- Carries the windings and the magnetic flux of an actuator motor: 400 V, three-phase, 50 Hz, about 2,950 rpm unloaded, 0.42 Nm.
- Rotor: 41.4 mm across and 55 mm long, with 14 bars that twist by 20° over that length. Core and rotor are level at both ends.
- Housing: aluminium tube with an 80 mm bore and 2 mm wall; a 78.6 mm step inside it sets the core's height.
- Coils: laid in from the bore, wire by wire. A strip 3 mm wide and 0.5 mm thick then closes each slot from inside. Coil heads may reach 70 mm across.
- Torque to hold in the housing: 0.55 Nm when the drive jams.
- Temperature: -20 °C to 130 °C, where a protector cuts out.
- 6,000 cores a year.

Near 3,000 rpm at 50 Hz means two poles. Alternating flux would heat a solid core, so it is a stack of 110 stamped sheets, 0.5 mm thick and interlocked, 55 mm long like the rotor.

- **Slots:** 18, which gives three for each pole and phase. They stand 20° apart, so each twisted rotor bar spans one full pitch and the torque ripples less.
- **Teeth and back:** the slots widen outward from 4.6 to 8 mm, which keeps the teeth about 3 mm wide. The ring behind them is 8.5 mm. With 0.6 T in the air gap, teeth carry 0.6 x 7.33 / 3 and ring 0.6 x 21 / 8.5, both about 1.5 T, so neither saturates first.
- **Mouths:** 2 mm wide. Wires enter, but the 3 mm closing strip can't fall out.
- **Bore:** 42 mm, a 0.3 mm gap round the rotor.
- **Outside:** 80.1 mm, shrunk into the 80 mm housing with a retaining compound rated for more than 130 °C. At 130 °C aluminium has outgrown steel by 0.097 mm. The 0.003 mm left is less than the tolerances of bore and core, so the shrink fit alone may come loose. The compound then holds the 0.55 Nm: 14 N at a radius of 40 mm, spread over 13,800 mm², is only 0.001 N/mm².

CAD program (build123d, mm):

```python
"""Stator core."""

from build123d import *

SHELL_BORE = 80
CORE_L = 55
STATOR_BORE = 42
SLOTS = 18
SLOT = [(22, 2.3, 1), (31.5, 4, 2)]
STATOR_FIT = SHELL_BORE + 0.1


def both_sides(half):
    return [(x, -y, r) for x, y, r in half] + half[::-1]


def profile(half):
    corners = both_sides(half)
    with BuildSketch() as sketch:
        Polygon(*[(x, y) for x, y, _ in corners], align=None)
        for x, y, r in corners:
            if r:
                fillet(sketch.vertices().sort_by_distance((x, y, 0))[0], r)
    return sketch.sketch


with BuildPart() as core:
    with BuildSketch():
        Circle(STATOR_FIT / 2)
        Circle(STATOR_BORE / 2, mode=Mode.SUBTRACT)
        with PolarLocations(0, SLOTS):
            add(profile(SLOT), mode=Mode.SUBTRACT)
        with PolarLocations(STATOR_BORE / 2, SLOTS):
            Rectangle(3, 2, mode=Mode.SUBTRACT)
    extrude(amount=CORE_L)

result = core.part
```
